We need a fitting that holds one end of an extension spring inside a hydraulic ram. The spring has 7 mm wire, is 70 ± 0.5 mm outside and 56 mm inside, and its last 1.6 coils lie at 7.5 mm pitch when fitted, with no hooks. It pulls 520 N at rest and 1,470 N at full stroke.

Take the seating face as datum. An M8 screw comes through that face on the spring's axis and may reach 17.5 mm beyond it. The same fitting serves both ends, in a pocket 74 mm across and 58 mm long, so neither may take more than 25 mm of length. It works in clean hydraulic oil. Two go in each press, 800 a year.

The spring has no hooks, so its end coils must be held from inside. I turn a plug from C45 bar and cut a helical groove of 7.5 mm pitch round it, so that the spring screws on like a nut.

The groove's root is 56.8 mm across and the coil's inside 56 mm, so the coils open by 0.8 mm and grip. The crest is 61.5 mm, which lets the groove's flanks take the axial pull. At 15 mm long the plug has two pitches of groove, room for the 1.6 end coils.

The M8 thread goes right through, because the screw can reach past the far end. Oil protects the steel, so it needs no coating; tumbling takes off the burrs.

The model, in build123d:

```python
"""Spring anchor."""

from math import radians, tan
from build123d import *

EDGE = 0.5
END_PITCH = 7.5
ANCHOR_D, ANCHOR_ROOT, ANCHOR_H, ANCHOR_FLAT, ANCHOR_ANGLE = 61.5, 56.8, 15, 4.2, 60  # the end coils screw onto it and grip its root, 0.8 tight
UP = (Align.CENTER, Align.CENTER, Align.MIN)


def turned(*profile):
    """The half section of a turned piece, from (radius, height) points; a third number rounds that corner."""
    with BuildSketch(Plane.XZ) as section:
        Polygon(*[corner[:2] for corner in profile], align=None)
        for r, z, radius in [corner for corner in profile if len(corner) == 3]:
            fillet(section.vertices().sort_by_distance((r, z))[0], radius)
    return section.sketch


root, crest = ANCHOR_ROOT / 2, ANCHOR_D / 2 + EDGE / 2
flat, wide = ANCHOR_FLAT / 2, ANCHOR_FLAT / 2 + (crest - root) * tan(radians(ANCHOR_ANGLE / 2))
with BuildPart() as groove:
    sweep(turned((root, -flat), (crest, -wide), (crest, wide), (root, flat)), Helix(END_PITCH, END_PITCH, root, mode=Mode.PRIVATE), is_frenet=True)
with BuildPart() as anchor:
    Cylinder(ANCHOR_D / 2, ANCHOR_H, align=UP)
    Hole(8 / 2)
    for turn in range(-1, 3):
        add(Pos(0, 0, turn * END_PITCH) * groove.part, mode=Mode.SUBTRACT)

result = anchor.part
```
